We need a lid for the round opening in the outer side of a robot's lower arm, at the shoulder. Behind it lie the screws that hold the arm to its reducer, and a grease plug. The grease is sealed further in, so the lid only keeps out dust, spatter and fingers.

The opening is 140 across. Round it is a flat milled seat, 168 across, sunk into the arm. It has four M4 threads on a 153 mm circle, at 45° to the arm's length. The lid shouldn't stand out of the recess, which is only about 4 mm deep at its shallowest point.

Someone may lean on it with 200 N. The arm swings at up to 148°/s in an indoor workshop. The fitter takes the lid off to retighten the screws or drain grease. 300 a year are needed.

A flat disc does this job, so it is laser-cut from 5052-H32 sheet, deburred and painted. It weighs little on a moving arm and needs no tool.

The diameter is 166: it drops into the 168 seat with 1 mm all round and rests on a land 13 wide. The thickness is 3. Pressed with 200 N in the middle it gives by about 0.3 mm, and its outer face stays below the arm's surface at the shallow edge.

Four 4.5 mm holes on the 153 circle take M4 button-head screws. Each leaves 4.25 mm of metal to the rim. There is no gasket, because the grease is already held back behind it.

The part in build123d (millimetres):

```python
"""Shoulder cap."""

import math
from typing import NamedTuple
from build123d import *

ARM_LENGTH = 730  # axis 2 to axis 3
SPOT_FACE = 2
PITCH = {3: 0.5, 4: 0.7, 5: 0.8, 6: 1, 8: 1.25, 10: 1.5, 12: 1.75, 16: 2, 20: 1.5, 32: 1.5}
TAP_DRILL = {3: 2.5, 4: 3.3, 5: 4.2, 6: 5, 8: 6.8, 10: 8.5, 12: 10.2, 16: 14, 20: 18.5, 32: 30.5}
CLEARANCE = {3: 3.4, 4: 4.5, 5: 5.5, 6: 6.6, 8: 9, 10: 11, 12: 13.5, 16: 18}
COUNTERBORE = {3: 6.5, 4: 8, 5: 10, 6: 11, 8: 15, 10: 18, 16: 34}
DRILL_POINT = math.tan(math.radians(31)) / 2  # of a 118 degree drill, in diameters
HUB_2_Y, HUB_3_Y, HUB_2_R, HUB_3_R = -86, -109, 102, 72
WINDOW_2, WINDOW_3, CAP_Y, CAP_RIM, CAP_T = 140, 106, -156, 13, 3  # screw windows on the outer side
WAYS = {"+X": (1, 0, 0), "-X": (-1, 0, 0), "+Y": (0, 1, 0), "-Y": (0, -1, 0), "+Z": (0, 0, 1), "-Z": (0, 0, -1)}


def face(way, x=0, y=0, z=0):
    """The plane through a point that looks along an axis."""
    return Plane((x, y, z), x_dir=(0, 1, 0) if way[1] == "X" else (1, 0, 0), z_dir=WAYS[way])


def polar(r, angle):
    return r * math.cos(math.radians(angle)), r * math.sin(math.radians(angle))


def ring(circle, count, start=0):
    return [polar(circle / 2, start + 360 * k / count) for k in range(count)]


def outline(points):
    """A face from corners (u, v) or (u, v, radius)."""
    shape = Face(Wire.make_polygon([(p[0], p[1], 0) for p in points]))
    for u, v, radius in (p for p in points if len(p) > 2 and p[2]):
        shape = shape.fillet_2d(radius, [min(shape.vertices(), key=lambda c: math.hypot(c.X - u, c.Y - v))])
    return shape if shape.normal_at().Z > 0 else -shape


def disc(d, u=0, v=0):
    return Face(Wire.make_circle(d / 2, Plane((u, v, 0))))


def turned(profile, plane=Plane.XY):
    """A profile of (radius, height) revolved about the plane's normal."""
    return plane.location * Solid.revolve(Plane.XZ * outline(profile), 360, Axis.Z)


class Holes(NamedTuple):
    """Holes at spots of a plane. kind: drill, flat (flat-bottomed), ream or tap. They are open to `above` over the plane."""
    plane: Plane
    spots: list
    d: float
    depth: float
    kind: str = "drill"
    through: bool = False
    above: float = 0

    @property
    def drill(self):
        """Size and full depth of the drill that goes first."""
        if self.kind == "tap":
            return TAP_DRILL[self.d], self.depth + (0.5 if self.through else 2 * PITCH[self.d])
        if self.kind == "ream":
            return (round(self.d) - 0.25, self.depth + 0.5) if self.d > 13 else (round(self.d - 0.2, 1), self.depth + (0.5 if self.through else 1))
        return self.d, self.depth + 0.5 * self.through

    def solids(self):
        first, deep = self.drill
        bottom = [(self.d / 2, -deep), (0, -deep)]
        if not self.through and self.kind != "flat":
            bottom = [(self.d / 2, -self.depth), (first / 2, -self.depth)] * (first < self.d) + [(first / 2, -deep), (0, -deep - first * DRILL_POINT)]
        hole = turned([(0, self.above), (self.d / 2, self.above), *bottom])
        return [self.plane.location * Pos(*spot) * hole for spot in self.spots]


class Screws(NamedTuple):
    """A set of screws: the plane under their heads, and the grip from there to where the thread starts."""
    plane: Plane
    spots: list
    m: int
    length: float
    grip: float
    standard: str = "ISO4762"

    def clear(self, above=0, depth=None):
        return Holes(self.plane, self.spots, CLEARANCE[self.m], depth or self.grip, through=True, above=above)

    def sunk(self, depth):
        return Holes(self.plane.offset(depth), self.spots, COUNTERBORE[self.m], depth, "flat")

    def seat(self, washer):
        """A spot face for washers under the heads."""
        return Holes(self.plane.offset(SPOT_FACE - washer[2]), self.spots, washer[1] + 1, SPOT_FACE, "flat")

    def tapped(self, through=0):
        """Blind, or through a wall of that thickness."""
        return Holes(self.plane.offset(-self.grip), self.spots, self.m, through or math.ceil(self.length - self.grip + 1.5 * PITCH[self.m]), "tap", bool(through))

    def flat(self, plane=None):
        """The same set about the origin, for a piece that is built there."""
        return self._replace(plane=plane or Plane.XY.offset(self.grip))

    def places(self, link):
        return [link * self.plane.location * Pos(*spot) for spot in self.spots]


HUBS = ((0, HUB_2_Y, HUB_2_R, WINDOW_2), (ARM_LENGTH, HUB_3_Y, HUB_3_R, WINDOW_3))
CAP_2_SCREWS, CAP_3_SCREWS = (Screws(face("-Y", 0, CAP_Y - CAP_T, z), ring(window + CAP_RIM, 4, 45), 4, 10, CAP_T, "ISO7380") for z, y, r, window in HUBS)


def holed(shape, screws):
    """An outline with the clearance holes of a set of screws."""
    return shape.make_holes([disc(CLEARANCE[screws.m], *spot).outer_wire() for spot in screws.spots])


window = WINDOW_2
screws = CAP_2_SCREWS

with BuildPart() as part:
    extrude(holed(disc(window + 2 * CAP_RIM), screws), CAP_T)

result = part.part
```
